Three parallel beams of 100 x 100 x 5 mm S235 tube carry a fixture stand on a robot cell's frame. Their centre lines are 270 mm apart, and all their ends lie in one plane. At each end something has to close the tubes and hold the three in line during welding. From the tube ends there are 15 mm to the frame's side, and nothing may stick out past it. Operators walk by at shin height and grab the edges when they clean. It gets painted with the stand. We need 200 a year, two for each cell.

Three separate caps would close the tubes but not line them up. One strip across all three does both: 2 x 270 + 100 = 640 mm long and 100 mm high, flush with the outer beams.

S235 plate, 6 mm thick, is a little more than the tubes' 5 mm wall, so the two weld well together, and 9 of the 15 mm to the frame's side stay free. The outline is laser-cut with 3 mm corners. It needs no holes.

Hands and shins meet these edges, and the strip is too long to tumble. So the outline gets a 0.5 mm chamfer on both faces before welding, which also helps the paint to hold there.

The part in build123d (millimetres):

```python
"""Sleeper plate."""

import math
from dataclasses import dataclass
from functools import cache
from build123d import *

@dataclass(frozen=True)
class Facing:
    """A milled face or pocket: all metal inside the outline goes, from the plane up to `high`; a round boss of diameter `keep` stays."""
    plane: Plane
    outline: list  # circles (x, y, r), anticlockwise, with a band stretched round them
    high: float = 10
    keep: float = 0


@dataclass(frozen=True)
class Seat:
    """A bored seat under the plane, with a lead-in chamfer."""
    plane: Plane
    d: float
    depth: float
    cored: float = 0
    lead: float = 0.5


@dataclass(frozen=True)
class PinSlot:
    """A short slot under the plane, whose flanks fit a dowel."""
    plane: Plane
    outline: list
    depth: float


@dataclass(frozen=True)
class Undercut:
    """A ring cut from the side, under the plane: a circlip groove, or the back of a flange."""
    plane: Plane
    inner: float
    outer: float
    width: float
    inside: bool = False


@dataclass(frozen=True)
class Track:
    """A curved groove about the plane's origin, between two radii and `half` degrees each way: all metal in it goes, from the plane up to `high`."""
    plane: Plane
    inner: float
    outer: float
    half: float
    high: float
    corner: float = 0


@dataclass(frozen=True)
class Splined:
    """The spline on a shaft's end, along z."""
    start: float
    end: float


@dataclass(frozen=True)
class Tube:
    w: float
    h: float
    wall: float
    length: float
    mitred: bool = False
    pin_at: float = 0


def polar(r, angle):
    return r * math.cos(math.radians(angle)), r * math.sin(math.radians(angle))


def corners(x, y):
    return [(x, y), (-x, y), (-x, -y), (x, -y)]


def disc(d, x=0.0, y=0.0):
    return [(x, y, d / 2)]


def oblong(w, h, r):
    return [(x, y, r) for x, y in corners(w / 2 - r, h / 2 - r)]


def up(x, y, z, turn=0.0):
    return Plane((x, y, z), (*polar(1, turn), 0), (0, 0, 1))


PITCH = {3: 0.5, 4: 0.7, 5: 0.8, 6: 1, 8: 1.25, 10: 1.5, 12: 1.75, 16: 1.5, 20: 2.5}  # M16 is the fine thread of ports and sockets
CLEAR = {3: 3.4, 4: 4.5, 5: 5.5, 6: 6.6, 8: 9, 10: 11, 12: 13.5, 20: 22}  # ISO 273 medium
CORE = {3: 2.5, 4: 3.3, 5: 4.2, 6: 5, 8: 6.8, 10: 8.5, 12: 10.2, 16: 14.5, 20: 17.5}
SINK = {5: 11.2, 8: 17.9}  # ISO 10642
EDGE_BREAK = 0.5
SPLINE_D = 12
SPLINE_MODULE = 0.4
SPLINE_TEETH = 27
SPLINE_ANGLE = 25
SPLINE_TIP = round(SPLINE_MODULE * (SPLINE_TEETH + 2), 1)
SPLINE_ROOT = round(SPLINE_MODULE * (SPLINE_TEETH - 2.5), 1)
POST_Y = 270
SIDE_T = 6
SLEEPER = Tube(100, 100, 5, 1030)
SLEEPER_PLATE = oblong(2 * POST_Y + SLEEPER.w, SLEEPER.h, 3), SIDE_T, []


def hull(outline):
    """A sketch of the band that is stretched round the circles."""
    with BuildSketch() as sketch:
        if len(outline) == 1:
            with Locations(outline[0][:2]):
                Circle(outline[0][2])
        else:
            with BuildLine():
                for (x, y, r), (start, sweep), (nx, ny, nr) in zip(outline, wraps(outline), outline[1:] + outline[:1]):
                    CenterArc((x, y), r, start, sweep)
                    Line(Vector(x, y) + polar(r, start + sweep), Vector(nx, ny) + polar(nr, start + sweep))
            make_face()
    return sketch.sketch


def wraps(outline):
    """Where the band meets each circle, and how far it wraps it, in degrees."""
    normals = [math.degrees(math.atan2(b[1] - a[1], b[0] - a[0]) - math.acos((a[2] - b[2]) / math.dist(a[:2], b[:2]))) for a, b in zip(outline, outline[1:] + outline[:1])]
    return [(before, (after - before) % 360) for before, after in zip(normals[-1:] + normals, normals)]


def sector(r, start, sweep):
    with BuildSketch() as sketch:
        with BuildLine():
            arc = CenterArc((0, 0), r, start, sweep)
            Polyline(arc @ 1, (0, 0), arc @ 0)
        make_face()
    return sketch.sketch


def bow(inner, outer, half, corner=0.0):
    """A piece of a ring, `half` degrees each way from +x."""
    with BuildSketch() as sketch:
        add(sector(outer, -half, 2 * half))
        Circle(inner, mode=Mode.SUBTRACT)
        if corner:
            fillet(sketch.vertices(), corner)
    return sketch.sketch


@cache
def spline_section(root, tip, play=0.0):
    """Involute teeth between two diameters, one of them at +x."""
    pitch, angle, roll = SPLINE_MODULE * SPLINE_TEETH, math.radians(SPLINE_ANGLE), lambda a: math.tan(a) - a
    thick = SPLINE_MODULE * math.pi / 2 + play
    at = lambda d, k, side: polar(d / 2, 360 * k / SPLINE_TEETH + side * math.degrees(thick / pitch + roll(angle) - roll(math.acos(pitch * math.cos(angle) / d))))
    with BuildSketch() as sketch:
        with BuildLine():
            for k in range(SPLINE_TEETH):
                for side in (-1, 1):
                    ThreePointArc(*[at(d, k, side) for d in (root, (root + tip) / 2, tip)])
                RadiusArc(at(tip, k, -1), at(tip, k, 1), -tip / 2)
                RadiusArc(at(root, k, 1), at(root, k + 1, -1), -root / 2)
        make_face()
    return sketch.sketch


def pad(plane, outline, amount, taper=0.0, mode=Mode.ADD):
    extrude(plane * hull(outline), amount=abs(amount), dir=plane.z_dir * math.copysign(1, amount), taper=taper, mode=mode)


def cut(plane, outline, amount):
    pad(plane, outline, amount, mode=Mode.SUBTRACT)


def turn(profile, plane=Plane.XY, mode=Mode.ADD, blend=0.0):
    """Revolves a closed profile of (diameter, z) about the plane's normal."""
    with BuildSketch(Plane(plane.origin, plane.x_dir, -plane.y_dir)) as sketch:
        with BuildLine():
            Polyline([(d / 2, z) for d, z in profile], close=True)
        make_face()
        if blend:
            fillet([v for v in sketch.vertices() if v.X > 0], blend)
    revolve(sketch.sketch, Axis(plane.origin, plane.z_dir), mode=mode)


def solid(profile):
    return [(0, profile[0][1]), *profile, (0, profile[-1][1])]


def sleeve(outer, inner, z0, z1):
    return [(inner, z0), (outer, z0), (outer, z1), (inner, z1)]


def drilled(holes):
    """Diameter and depth of the drill."""
    if holes.kind == "tap":
        return CORE[holes.d], holes.depth + holes.blind * 2 * PITCH[holes.d]
    if holes.kind == "sink":
        return CLEAR[holes.d], holes.depth
    return (round(holes.d) - 0.2, holes.depth + holes.blind) if holes.kind == "ream" else (holes.d, holes.depth)


def machine(cuts):
    under = (Align.CENTER, Align.CENTER, Align.MAX)
    for c in cuts:
        if isinstance(c, Facing) and c.keep:
            turn(sleeve(2 * c.outline[0][2], c.keep, 0, c.high), c.plane, Mode.SUBTRACT)
        elif isinstance(c, Facing):
            cut(c.plane, c.outline, c.high)
        elif isinstance(c, Seat):
            turn(solid([(c.d, -c.depth), *([(c.d, -c.lead)] if c.lead else []), (c.d + 2 * c.lead, 0)]), c.plane, Mode.SUBTRACT)
        elif isinstance(c, PinSlot):
            cut(c.plane, c.outline, -c.depth)
        elif isinstance(c, Undercut):
            turn(sleeve(c.outer, c.inner - c.inside, -c.width, 0), c.plane, Mode.SUBTRACT)
        elif isinstance(c, Track):
            extrude(c.plane * bow(c.inner, c.outer, c.half, c.corner), c.high, mode=Mode.SUBTRACT)
        elif isinstance(c, Splined):
            extrude(up(0, 0, c.start) * (hull(disc(SPLINE_D + 1)) - spline_section(SPLINE_ROOT, SPLINE_TIP + 0.1)), c.end - c.start, dir=(0, 0, 1), mode=Mode.SUBTRACT)
        elif c.kind == "sink":
            for p in c.points:
                turn(solid([(CLEAR[c.d], -c.depth), (CLEAR[c.d], (CLEAR[c.d] - SINK[c.d]) / 2), (SINK[c.d] + 2, 1)]), Plane(c.plane.location * Pos(*p)), Mode.SUBTRACT)
        else:
            with Locations(*[c.plane.location * Pos(x, y) for x, y in c.points]):
                for d, depth in dict.fromkeys([(c.d, c.depth), *([drilled(c)] if c.blind else []), *([c.sunk] if c.sunk[0] else [])]):
                    Cylinder(d / 2, depth, align=under, mode=Mode.SUBTRACT)


def dressed_plate(outline, thickness, cuts, edge=EDGE_BREAK, both=False):
    """A plate with its upper edge broken, or both where the lower one isn't welded all round."""
    with BuildPart() as part:
        pad(Plane.XY, outline, thickness)
        lower, *_, upper = part.edges().group_by(Axis.Z)
        chamfer(upper + lower if both else upper, edge)
        machine(cuts)
    return part.part


result = dressed_plate(*SLEEPER_PLATE, both=True)
```
